Each module of an inspection robot has two end plates. They are joined low down by its side plates, and this part joins them higher up, once on each flank. On one flank it also holds a circuit board.

- End plates: inner faces 136 mm apart. Each has a groove 8.1 mm wide and 1.5 mm deep for this part, with a 4.5 mm hole in the middle. M4 screws reach 11 mm past the groove's floor.
- Board: 1.6 mm thick, against the outer side, with 3.2 mm holes 48 mm either side of the module's middle.
- Load: 600 N in tension, when the robot raises its front.
- The flank must stay open above and below for the board and a battery.
- Damp air.
- 24 a year.

A plain square bar is enough, and it leaves the flank open. I mill it from 6061, 8 mm square to fit the grooves and 139 mm long, so that it seats on both groove floors. The grooves keep it from turning while the end screws are tightened.

Each end has an M4 thread 12.1 mm deep, just more than the screw's reach. Two M3 threads run right through the bar, 48 mm either side of the middle. With them the same bar fits either flank and either way round.

The weakest section is at these cross holes: 8 x (8 − 3) = 40 mm², so 600 N gives 15 MPa. Size follows from the threads here, not from the load. The alloy stands up to damp air.

The part in CadQuery (millimetres):

```python
"""Tie bar."""

import cadquery as cq

PITCH = {2: 0.4, 3: 0.5, 4: 0.7, 5: 0.8, 6: 1, 8: 1.25, 16: 1.5, 18: 0.5}
CORE = {2: 1.6, 3: 2.5, 4: 3.3, 5: 4.2, 8: 6.8, 16: 14.5, 18: 17.5}
FRAME_END = 68
BAR = 8
BAR_GROOVE = (8.1, 1.5)
BOARD_SCREW_X = 48


def bore(body, face, d, depth):
    return body.faces(face).workplane(origin=(0, 0, 0)).hole(d, depth)


def tapped(body, face, d, depth):
    """A blind thread, with the tap drill three pitches deeper."""
    body = bore(body, face, d, depth)
    return bore(body, face, CORE[d], depth + 3 * PITCH[d])


end = FRAME_END + BAR_GROOVE[1]
bar = cq.Workplane("XY").box(2 * end, BAR, BAR)
for face in ("<X", ">X"):
    bar = tapped(bar, face, 4, 12.1)
bar = (
    bar.faces("<Y")
    .workplane(origin=(0, 0, 0))
    .pushPoints([(-BOARD_SCREW_X, 0), (BOARD_SCREW_X, 0)])
    .hole(3)
)

result = bar
```
